This sliding rod carries a thigh cuff at its lower end. Distances run down from its top end.

- It slides through a guide opening of 11.3 × 14.3 mm with 3.15 mm corners; the longer side lies fore and aft.
- A piston sits over the top end, held by a 2 mm cross pin at 8 mm.
- The cuff's block lies on the rear face. Two M3 screws, at 189 and 210 mm, reach 3.2 mm into the rod.
- Air displaced by the piston must pass down through the rod. A separate cap with a 1.6 mm vent closes the lower end.
- Worst load: 36 N fore or aft at the cuff, 170 mm below the guide's edge.
- It slides with every step, in dust and rain.
- Yearly need: 6,000.

Outside, the guide decides: 11 × 14 mm with 3 mm corners leaves 0.3 mm to slide. The air passage makes the rod hollow, and the screws need thread in the rear wall only.

An extrusion can have both. Its bore, 8.6 × 9.4 mm, lies 0.9 mm forward of the middle. That leaves 3.2 mm behind, enough for six turns of M3, with 1.4 mm in front and 1.2 mm at the sides. No nuts or inserts are needed.

At the guide's edge the rod carries 36 N × 170 mm = 6.1 N m. The front face lies 8 mm from the section's centre, so the stress is 6,100 × 8 / 1,530 = 32 MPa, low for 6063-T6.

The rod is sawn to 221.5 mm, drilled and tapped, then hard anodised because it slides all day. Its holes are plugged for that: a 25 µm coat would narrow the cross hole by 0.025 mm and tighten the threads. The cross hole is 1.98 mm, so the pin is held by its press.

The model, in CadQuery:

```python
"""Inner rod. The origin lies 109.5 mm above its top end; z points up and y to the rear."""

import cadquery as cq

CUFF_DROP = 309
ROD_DROP = 331
SLIDE_IN = 33
TUBE = (17, 20, 3.5)
TUBE_TOP = 53
PLUG_LENGTH = 20
ROD = (11, 14, 3)
ROD_BORE = (8.6, 9.4, 1.9)
ROD_BORE_SHIFT = 0.9
PISTON_CROWN = 1.5
PISTON_PIN = (2, 14, 8)
BUFFER_T = 2
PISTON_TOP = TUBE_TOP + PLUG_LENGTH + BUFFER_T + SLIDE_IN
ROD_TOP = PISTON_TOP + PISTON_CROWN
BLOCK_SCREW = 10.5


def rounded(size):
    """A rounded rectangle (width, depth, corner)."""
    return cq.Sketch().rect(size[0], size[1]).vertices().fillet(size[2])


rod_bore = (
    cq.Workplane("XY", origin=(0, -ROD_BORE_SHIFT, -ROD_DROP))
    .placeSketch(rounded(ROD_BORE))
    .extrude(ROD_DROP - ROD_TOP)
)

piston_pin = (
    cq.Workplane("YZ", origin=(0, 0, -ROD_TOP - PISTON_PIN[2]))
    .circle(PISTON_PIN[0] / 2 - 0.01)
    .extrude(TUBE[0] / 2, both=True)
)

block_screws = (
    cq.Workplane("XZ", origin=(0, 0, -CUFF_DROP))
    .pushPoints([(0, way * BLOCK_SCREW) for way in (1, -1)])
    .circle(1.5)  # M3
    .extrude(-ROD[1])
)

rod = (
    cq.Workplane("XY", origin=(0, 0, -ROD_DROP))
    .placeSketch(rounded(ROD))
    .extrude(ROD_DROP - ROD_TOP)
    .cut(rod_bore)
    .cut(piston_pin)
    .cut(block_screws)
)

result = rod
```
